We need the fixed outer body of a robot joint reducer, 5,000 a year. Heights are from the unit's rear face, output side up.

- Robot housing: bolting seat at 21.5, bore 123 H7, sixteen M6 on a 134 circle, screwed from the front. Some housings get two dowels drilled through the case at fitting. Room: 160 across.
- Forty hardened pins, 3.995 in diameter and 17.8 long, stand evenly on a 104 circle between 22 and 40. They take the full output torque, 833 N m at worst.
- Lobed discs orbit inside the pins and reach a radius of 51.8.
- Two ball bearings, 116 outside and 11 wide, sit at 11 to 22 and 40 to 51. Their inward faces must trap the pins. They bring 882 N m of tilt and 3,920 N of thrust.
- A lip seal, 118 x 6, ends flush at 59.

The inside runs in grease. Pin positions decide the backlash: 0.004.

The pins pass 833 N m to the bolts, so I put the flange, 145 across and 19 thick, straight round the pin band. The load then has no thin wall to cross. The band's bore is 104, which sinks the pins by half and leaves 0.2 mm to the disc lobes.

Ductile iron, sand cast, suits this ring with its steps; it is then turned and drilled. The 4 mm grooves reach out to a diameter of 108 and the bearing seats are 115.98, so a broach runs straight through and cuts all forty in one pass. Both seats are then ground in one holding, centred on the grooves, with 0.02 of press on the bearings. The band's end faces stop the outer rings, which cover the pin ends.

Both spigots are 123 h7. The front one eases to 122.4 above 49. Two 5 mm pilot holes between the bolt holes guide the drill for the housing's dowels, and two more 6.6 holes lie one bolt pitch away from them.

The model, in FreeCAD:

```python
"""Case."""

from math import cos, radians, sin
import FreeCAD as App
import Part
from FreeCAD import Vector

CASE_TOP = 59
CASE_BOTTOM = 10.5
FLANGE_TOP = 40.5
FLANGE_BOTTOM = 21.5
BAND_TOP = 40  # the band of pin grooves
BAND_BOTTOM = 22
LEAD_IN = 0.5
EDGE = 0.3
PRESS = 0.02  # interference of the main bearings' rings
FLANGE_D = 145
SPIGOT_D = 123
SPIGOT_TOP = 49
SPIGOT_FILLET = 0.5
RIM_D = 122.4
BOLT_CIRCLE = 134
BOLTS = 16
BOLT_HOLE = 6.6
PILOT_HOLE = 5
SPARE_ANGLE = 3.5 * 360 / BOLTS
PILOT_ANGLE = 4.5 * 360 / BOLTS
SEAL_D = 118
SEAL_W = 6
SEAL_SEAT = CASE_TOP - SEAL_W
MAIN_D = 116
PINS = 40
PIN_CIRCLE = 104
GROOVE_D = 4


def polar(r, angle):
    return r * cos(radians(angle)), r * sin(radians(angle))


GROOVE_PLACES = [polar(PIN_CIRCLE / 2, k * 360 / PINS) for k in range(PINS)]


def half_section(points):
    """The face through (radius, height) points that is revolved about Z."""
    corners = [Vector(r, 0, z) for r, z in points]
    return Part.Face(Part.makePolygon(corners + corners[:1]))


def flange_hole(diameter, angle):
    """A hole down through the flange, with its countersink."""
    x, y = polar(BOLT_CIRCLE / 2, angle)
    top = Vector(x, y, FLANGE_TOP)
    down = Vector(0, 0, -1)
    sink = diameter / 2 + EDGE
    hole = Part.makeCylinder(diameter / 2, FLANGE_TOP - CASE_BOTTOM, top, down)
    return hole.fuse(Part.makeCone(sink, 0, sink, top, down))


flange, spigot, rim, seal, seat, band = (d / 2 for d in (FLANGE_D, SPIGOT_D, RIM_D, SEAL_D, MAIN_D - PRESS, PIN_CIRCLE))
case = half_section([
    (seat + LEAD_IN, CASE_BOTTOM), (spigot - LEAD_IN, CASE_BOTTOM), (spigot, CASE_BOTTOM + LEAD_IN), (spigot, FLANGE_BOTTOM),
    (flange - LEAD_IN, FLANGE_BOTTOM), (flange, FLANGE_BOTTOM + LEAD_IN), (flange, FLANGE_TOP - EDGE), (flange - EDGE, FLANGE_TOP),
    (spigot, FLANGE_TOP), (spigot, SPIGOT_TOP - LEAD_IN), (rim, SPIGOT_TOP), (rim, CASE_TOP - EDGE), (rim - EDGE, CASE_TOP),
    (seal + EDGE, CASE_TOP), (seal, CASE_TOP - LEAD_IN), (seal, SEAL_SEAT), (seat + EDGE, SEAL_SEAT), (seat, SEAL_SEAT - LEAD_IN),
    (seat, BAND_TOP), (band, BAND_TOP), (band, BAND_BOTTOM), (seat, BAND_BOTTOM), (seat, CASE_BOTTOM + LEAD_IN)
]).revolve(Vector(0, 0, 0), Vector(0, 0, 1), 360)
spigot_foot = [e for e in case.Edges
               if isinstance(e.Curve, Part.Circle)
               and abs(e.Curve.Center.z - FLANGE_TOP) < 0.01
               and abs(e.Curve.Radius - spigot) < 0.01]
case = case.makeFillet(SPIGOT_FILLET, spigot_foot)

grooves = [Part.makeCylinder(GROOVE_D / 2, CASE_TOP - CASE_BOTTOM, Vector(x, y, CASE_BOTTOM)) for x, y in GROOVE_PLACES]
holes = [flange_hole(BOLT_HOLE, k * 360 / BOLTS) for k in range(BOLTS)]
holes += [flange_hole(BOLT_HOLE, SPARE_ANGLE + turn) for turn in (0, 180)]
holes += [flange_hole(PILOT_HOLE, PILOT_ANGLE + turn) for turn in (0, 180)]

result = case.cut(grooves + holes).removeSplitter()
Part.show(result)
```
